Design the upper half of a hollow drone arm with a cup for the motor at its end. x is the distance from the body's centre along the arm's axis.

The lower half meets it in the horizontal plane through the axis, over a strap on each side. At the root, x 370.4, the outside is 80 mm in diameter, and the inside fits over a spigot of 78.6 mm that reaches x 382. The spigot's shoulder, 80 mm in diameter, ends at x 370. The body's stub, 82 mm in diameter, ends at x 358; the ring that joins the arm to it has a bore of 80.8 mm, sits at x 358 to 369, and must slide back over the root while the spigot is bonded. The motor's axis crosses the arm's at x 800 and leans 3° outward. The motor is 87 mm across, must be dropped in from above, and its rim stands 32 mm above the crossing. A fan-shaped plate, 87 mm long and wide, lies 5 to 6 mm above the crossing. It is bonded by its edge to the cup, at 53.1 mm radius, and by a tongue to the neck, and goes in through the mouth once the halves are joined.

Folded leads need 32 mm above the axis from x 395 to 421, then 27 mm as far as 473. The blades pass 59 mm above the axis at x 450 and 55 mm at x 490, and should have 20 mm to flap. Thrust is 53 N. Rain; 1,200 a year.

Bending grows toward the body, so the arm does too. The diameter falls from 80 mm at the root to 62 at x 490 and 42 from x 660 on. That holds the folded leads and leaves about 24 mm under the blade at x 450 and 490.

The skin is 0.5 mm aluminium 5052-H32, drawn, trimmed and painted. With both halves bonded, the highest stress is near x 590: 53 x 210 / (π x 22.75² x 0.5) = 14 MPa. The large section is there for stiffness.

Splitting the arm through its axis lets each half come off the punch. The cup is 108 mm across, which leaves room inside for the plate, and it is turned about the leaning motor axis. Its side curves in at 78 mm radius to a rim 29 mm up, just below the motor's. The mouth is punched at 93 mm, 3 mm clear of the motor all round. The plate, held 20 mm outward of its place, passes it with 0.7 mm to spare. A 7 mm blend leads from the neck into the cup.

The model, in FreeCAD:

```python
"""Upper arm shell."""

import math
import FreeCAD as App
import Part
from FreeCAD import Vector

MOTOR_R = 800
MOTOR_LEAN = 3  # outward, so that a blade that flaps down still clears the thick root of its arm
WALL = 0.5
BOND = 0.1  # glue line; a plate that is bonded by its edge has a fillet of epoxy on both sides
SEAM = 1.5 * BOND  # between two skins, whose trimmed edges are dressed on a flat plate
THROUGH = 6  # length of a hole through a skin
STUB_END = 358
ROOT_D = 80  # the arm's root is thinner than the stub, so that the ring slides back over it while the spigot is bonded
SPIGOT_SHOULDER, SHOULDER_GAP = 12, 0.4  # the arm's skin ends flush with a shoulder that lies past the ring
ARM_ROOT, ARM_SLEEVE = STUB_END + SPIGOT_SHOULDER + SHOULDER_GAP, 18
ARM_ROWS = [(440, 73), (490, 62), (540, 53), (590, 46), (660, 42)]  # radius from the centre, diameter
CUP_D, CUP_TOP, CUP_SIDE_R, CUP_KNEE, CUP_CORNER_R, CUP_BLEND = 108, 29, 78, 16, 16, 7
CUP_MOUTH, CUP_RIM_R = 93, 2.5


def sin(angle):
    return math.sin(math.radians(angle))


def cos(angle):
    return math.cos(math.radians(angle))


def polar(radius, angle, centre):
    return centre + Vector(radius * cos(angle), 0, radius * sin(angle))


CUP_FLAT_R = CUP_D / 2 - CUP_SIDE_R + (CUP_SIDE_R - CUP_CORNER_R) * cos(CUP_KNEE)
CUP_CORNER_Z = (CUP_CORNER_R - CUP_SIDE_R) * sin(CUP_KNEE)
CUP_BOTTOM = CUP_CORNER_Z - CUP_CORNER_R
MOTOR = App.Placement(Vector(MOTOR_R, 0, 0), App.Rotation(Vector(0, 1, 0), MOTOR_LEAN))


def arm_form(inset, root):
    """The arm with its cup, so far under its outer face, from root outward."""
    rows = [Vector(x, 0, d / 2 - inset) for x, d in [(ARM_ROOT + ARM_SLEEVE, ROOT_D), *ARM_ROWS]]
    outline = Part.makePolygon([
        rows[-1],
        Vector(MOTOR_R, 0, rows[-1].z),
        Vector(MOTOR_R, 0, 0),
        Vector(root, 0, 0),
        Vector(root, 0, rows[0].z),
        rows[0],
    ])
    spline = Part.BSplineCurve()
    spline.interpolate(Points=rows, InitialTangent=Vector(1, 0, 0), FinalTangent=Vector(1, 0, 0))
    profile = Part.Face(Part.Wire(outline.Edges + [spline.toShape()]))
    arm = profile.revolve(Vector(0, 0, 0), Vector(1, 0, 0), 360)

    side, corner, top = CUP_SIDE_R - inset, CUP_CORNER_R - inset, CUP_TOP - inset
    rim_r = CUP_RIM_R - inset
    side_centre = Vector(CUP_D / 2 - CUP_SIDE_R, 0, 0)
    corner_centre = Vector(CUP_FLAT_R, 0, CUP_CORNER_Z)
    knee, flat = polar(corner, -CUP_KNEE, corner_centre), Vector(CUP_FLAT_R, 0, CUP_BOTTOM + inset)
    # the rim's rounding touches the side at this angle
    rim_angle = math.degrees(math.asin((top - rim_r) / (side - rim_r)))
    rim_centre = polar(side - rim_r, rim_angle, side_centre)
    rim_side, rim_top = polar(side, rim_angle, side_centre), Vector(rim_centre.x, 0, top)
    outline = Part.makePolygon([rim_top, Vector(0, 0, top), Vector(0, 0, flat.z), flat])
    arcs = [
        Part.Arc(flat, polar(corner, -(90 + CUP_KNEE) / 2, corner_centre), knee).toShape(),
        Part.Arc(knee, polar(side, 0, side_centre), rim_side).toShape(),
        Part.Arc(rim_side, polar(rim_r, (90 + rim_angle) / 2, rim_centre), rim_top).toShape(),
    ]
    profile = Part.Face(Part.Wire(outline.Edges + arcs))
    cup = profile.revolve(Vector(0, 0, 0), Vector(0, 0, 1), 360).transformed(MOTOR.toMatrix())

    form = arm.fuse(cup)
    blend = [e for e in form.Edges if isinstance(e.Curve, Part.BSplineCurve) and e.CenterOfMass.x > ARM_ROWS[-1][0]]
    return form.makeFillet(CUP_BLEND + inset, blend)


def arm_half(half):
    """The upper (1) or lower (-1) skin of an arm. The two are bonded over a strap on each side, and the seam is filled and painted over."""
    shell = arm_form(0, ARM_ROOT).cut(arm_form(WALL, ARM_ROOT - 2))
    low = SEAM / 2 if half > 0 else -SEAM / 2 - 100
    return shell.common(Part.makeBox(600, 200, 100, Vector(ARM_ROOT - 50, -100, low)))


mouth = Part.makeCylinder(CUP_MOUTH / 2, THROUGH, Vector(0, 0, CUP_TOP - THROUGH / 2))
result = arm_half(1).cut(mouth.transformed(MOTOR.toMatrix()))
Part.show(result)
```
